Between the cast root of a drone's folding arm and the cheek of its fork goes a wear plate. The datum is the 7.9 mm pivot bolt, with x along the open arm and z from the root's face to the cheek. The root's flat face reaches from x = -40 to 10 and from y = 7 to -61, but is missing behind the bolt where y is above -8. The gap is 1.9 mm at the bolt. It widens by 0.75° toward the fork's mouth, which lies 59° clockwise from x, because the cheek is cast with draft. The cheek has two 4.2 mm holes, at (-28, -24) and (-6, -48). The arm turns 118° by hand a few times a day. In flight it is locked, and its bending can press up to 5 kN onto one half of the plate. Dust, water and pesticide get in, and nobody will grease it. The yearly need is 120,000.

Acetal slides dry on painted aluminium and takes up little water, so the plate keeps its thickness. The gap is a wedge, and a flat plate would bear only at its narrow end. So the plate is a wedge too, 1.9 mm thick at the bolt and thicker toward the fork's mouth. That saves machining the cheek.

Its outline follows the root's L-shaped face. About 2,600 mm² is in contact, so 5 kN on half of it gives 4 MPa, which acetal bears easily. The arm doesn't turn under that load, so wear should be slow. The bolt hole is 8.3 mm, which keeps the plate off the shank.

Two pegs of 4.28 mm press into the 4.2 mm holes, so the plate can't turn with the arm and needs no screw heads in a 2 mm gap. Their tips are tapered to start by hand. Plate and pegs come out of the mould in one shot.

The model, in build123d:

```python
"""Friction plate A. It is a wedge, to take up the draft of the fork. Its origin is on the root's face, on the bolt's axis. Here -y points to the fork's mouth, and the open arm lies 31 degrees clockwise from x."""

import math
from build123d import *

Z = Vector(0, 0, 1)


def slope(angle):
    return math.tan(math.radians(angle))


PIVOT_Y = 302
ARM_SWEEP = 31
FRAME_HALF = 266  # from the drone's middle, like PIVOT_Y, to the back of the fork's casting
WEB_PAD = 6
FORK_GAP = 31
FORK_DRAFT = 0.75
PLATE_PEGS, PEG_HOLE = [(-28, -24), (-6, -48)], 4.2
PIVOT_D = 8
ROOT_HALF = 29.5


def outline(corners, radius=0):
    """A flat face through corners (u, v), or (u, v, radius) where one has a radius of its own."""
    face = Face(Wire.make_polygon([c[:2] for c in corners]))
    for corner in corners:
        if r := (corner[2] if len(corner) > 2 else radius):
            face = face.fillet_2d(r, [min(face.vertices(), key=lambda v: (Vector(v) - Vector(corner[:2])).length)])
    return face if face.normal_at().Z > 0 else outline(corners[::-1], radius)


def rect(u0, u1, v0, v1, radius=0):
    return outline([(u0, v0), (u1, v0), (u1, v1), (u0, v1)], radius)


def rise(face, start, end, draft=0, on=Plane.XY):
    """The face extruded from start to end along the plane's normal, narrowing by the draft."""
    way = Z if end > start else -Z
    solid = Solid.extrude(face, Z * (end - start))
    if draft:
        solid = solid.draft(solid.faces().sort_by(Axis.Z)[1:-1], Plane((0, 0, 0), z_dir=way), draft)
    return on.location * Pos(0, 0, start) * solid


def block(x0, x1, y0, y1, z0, z1):
    return rise(rect(x0, x1, y0, y1), min(z0, z1), max(z0, z1))


def spun(profile):
    """A profile of corners (radius, z) revolved about z."""
    return Solid.revolve(Plane.XZ.location * outline(profile), 360, Axis.Z)


def cut(*tools):
    add(list(tools), mode=Mode.SUBTRACT)


hand = 1

swing = Rot(0, 0, -90 + hand * (90 - ARM_SWEEP))
corners = [(10, 10, 8), (-9, 10, 8), (-14, -10, 4), (-40, -10, 4), (-40, -52, 6), (10, -62, 6)]
thick = FORK_GAP - ROOT_HALF + (PIVOT_Y - FRAME_HALF - WEB_PAD) * slope(FORK_DRAFT)
with BuildPart() as plate:
    add(swing * rise(outline([(u, hand * v, r) for u, v, r in corners]), 0, 4, 2))
    cut(Pos(0, 0, thick) * Rot(-FORK_DRAFT, 0, 0) * block(-99, 99, -99, 99, 0, 9))
    peg = spun([(0, 1), (PEG_HOLE / 2 + 0.04, 1), (PEG_HOLE / 2 + 0.04, 4.6), (PEG_HOLE / 2 - 0.4, 5.4), (0, 5.4)])
    add([swing * Pos(u, hand * v) * peg for u, v in PLATE_PEGS])
    Hole(PIVOT_D / 2 + 0.15)

result = plate.part
```
